The backs of our robot hand's fingers knock against shelves. For the link next to the fingertip we want a bumper that takes the scuffs and can be replaced in a minute without opening the joint. 300 a year, indoors.

It goes on the flat back of an aluminium gear case. Measure x from the end joint's axis toward the palm, and height from that back. The flat runs from x = -3 to 26 and is 22 mm wide. On both sides a moving cheek passes, 11.3 mm from the middle. From x = 22.3 the feet of another fork lie level with the back. They have to come off separately, so don't stick anything to them. When the finger bends backward, the tip's seat comes as near as x = -8. Keep the height under 4 mm.

A scuff guard at 300 a year doesn't repay an injection mould, so it is printed in ABS, which is tough enough for knocks. Acrylic tape holds it: no screw enters the gear case, and a worn cover peels off.

It is 3 mm high and 22 mm wide, so each cheek passes with 0.3 mm to spare. A 1.5 mm roof stands on two 1.5 mm side walls and a rib 4 mm wide down the middle, which takes the tape. The roof runs from x = -2.5, just past the joint's axis, to 20.5, short of the fork's feet.

Walls and rib slope in under both ends of the roof. Printed with the roof on the bed, nothing needs support, and the face that shows is the smooth one. The top edges have a 0.5 mm chamfer, so they slide off a shelf's edge.

CAD program (build123d, mm):

```python
"""Middle link cover."""

from build123d import *

FACE = 11
BACK_HIGH, BACK_WALL, BACK_EAVE, BACK_FOOT, BACK_RIB, BACK_CHAMFER, SHORT_BACK_END = 3, 1.5, 2.5, 2.5, 4, 0.5, 20.5


def rounded(corners):
    """A polygon of (x, y, radius) corners."""
    with BuildSketch() as sketch:
        with BuildLine():
            Polyline([c[:2] for c in corners], close=True)
        make_face()
        for x, y, radius in corners:
            if radius:
                fillet(sketch.vertices().sort_by_distance((x, y, 0))[0], radius)
    return sketch.sketch


def oblong(x0, x1, y0, y1, r0=0, r1=None):
    """A rectangle whose corners have radius r0 at x0 and r1 at x1."""
    r1 = r0 if r1 is None else r1
    return rounded([(x0, y0, r0), (x1, y0, r1), (x1, y1, r1), (x0, y1, r0)])


def pad(sketch, z0, z1, plane=Plane.XY, mode=Mode.ADD):
    extrude(plane.offset(z0) * sketch, amount=z1 - z0, dir=plane.z_dir, mode=mode)


def pocket(sketch, z0, z1, plane=Plane.XY):
    pad(sketch, z0, z1, plane, Mode.SUBTRACT)


foot_end = SHORT_BACK_END - BACK_WALL
roof_end = SHORT_BACK_END

under = BACK_HIGH - BACK_WALL
profile = [(BACK_FOOT, 0), (foot_end, 0), (roof_end, under), (roof_end, BACK_HIGH), (-BACK_EAVE, BACK_HIGH), (-BACK_EAVE, under)]
with BuildPart() as cover:
    pad(rounded([(x, z, 0) for x, z in profile]), -FACE, FACE, Plane.XZ)  # as wide as the cases, so that the cheeks pass it
    chamfer(cover.edges().group_by(Axis.Z)[-1], BACK_CHAMFER)
    for y0, y1 in ((BACK_RIB / 2, FACE - BACK_WALL), (BACK_WALL - FACE, -BACK_RIB / 2)):
        pocket(oblong(-BACK_EAVE, roof_end, y0, y1), 0, under)

result = cover.part
```
